On each side of a track's sprocket, a bearing and a water seal must be held in the track's side plate, and must come out with the sprocket. Datum: the sprocket's middle plane; distances run outward along the shaft.

- Side plate, brass: inner face at 26 mm, with a 40 mm bore 7.2 mm deep.
- Shaft: 17 mm to 23, tapering to 16.2 mm at 24; there it steps down to 15 mm, which runs to 33.
- Bearing: 15 × 32 × 9, from 24 to 33.
- Seal: 17 × 28 × 7, fitted from the sprocket side.
- Sprocket: hub face at 14.7 mm, in a recess 46 mm across that opens at 25.
- Radial load up to 2,000 N.
- 5 bar of gritty water at the sprocket; the bearing side stays dry.
- Stones must not reach the seal.
- Needed: 240 a year.

Seal and bearing must run true to each other, so one turned sleeve holds both. Its pilot and bearing seat are cut in one hold. Phosphor bronze resists the water and tolerates a brush with the turning sprocket.

The outside is 39.95 mm, a slip fit in the side plate, with an O-ring. Nothing need be pulled to free the sprocket. A 44 mm flange, 3 mm thick, rests on the plate's inner face.

A web separates the two seats. Water presses the seal onto it, so pressure cannot drive the seal out. The web is 1.5 mm thick and reaches in 5 mm from the seal's seat: 0.5 × 5² / 2 ÷ (1.5² / 6) = 17 MPa.

The nose reaches into the sprocket's recess and stops 0.3 mm from the hub. That narrow gap keeps stones out. Beside the bearing the wall is 4 mm, and 2.8 mm under the O-ring groove.

The model, in CadQuery:

```python
"""Bearing carrier. A slip fit in the side. The seal goes in from the wet end, and the water presses it onto the web."""

import cadquery as cq

LEAD_IN = 0.5
PLAY = 0.05
GROOVE_W = 2.15
GROOVE_H = 1.15
BEARINGS = {"3000": (10, 26, 12), "6000": (10, 26, 8), "6001": (12, 28, 8), "6002": (15, 32, 9), "6700": (10, 15, 3), "6805": (25, 37, 7), "6902": (15, 28, 7), "698": (8, 19, 6)}
CORE_X = 26
CARRIER_D = 40
CARRIER_X = 33
CARRIER_NOSE = 15
DRIVE_SEAL = (17, 28, 7)


def turned(*corners):
    """Revolves an outline of (radius, place along the axis)."""
    return cq.Workplane("XZ").polyline(corners).close().revolve(360, (0, 0), (0, 1))


def ring_groove(r, start):
    """The corners of an O-ring groove in a spigot of radius r."""
    return (r, start), (r - GROOVE_H, start), (r - GROOVE_H, start + GROOVE_W), (r, start + GROOVE_W)


r, (_, outer, width), (shaft, seal, deep) = (CARRIER_D - PLAY) / 2, BEARINGS["6002"], DRIVE_SEAL
web, seat = CARRIER_NOSE + deep, CARRIER_X - width

result = turned(
    (seal / 2 + LEAD_IN, CARRIER_NOSE), (19, CARRIER_NOSE), (19, 23), (22, 23), (22, CORE_X), (r, CORE_X),
    *ring_groove(r, 28.5), (r, CARRIER_X - LEAD_IN), (r - LEAD_IN, CARRIER_X),
    (outer / 2 + LEAD_IN, CARRIER_X), (outer / 2, CARRIER_X - LEAD_IN), (outer / 2, seat),
    (13.5, seat), (13.5, seat - 0.5), (shaft / 2 + 0.5, seat - 0.5), (shaft / 2 + 0.5, web),
    (seal / 2, web), (seal / 2, CARRIER_NOSE + LEAD_IN),
)
```
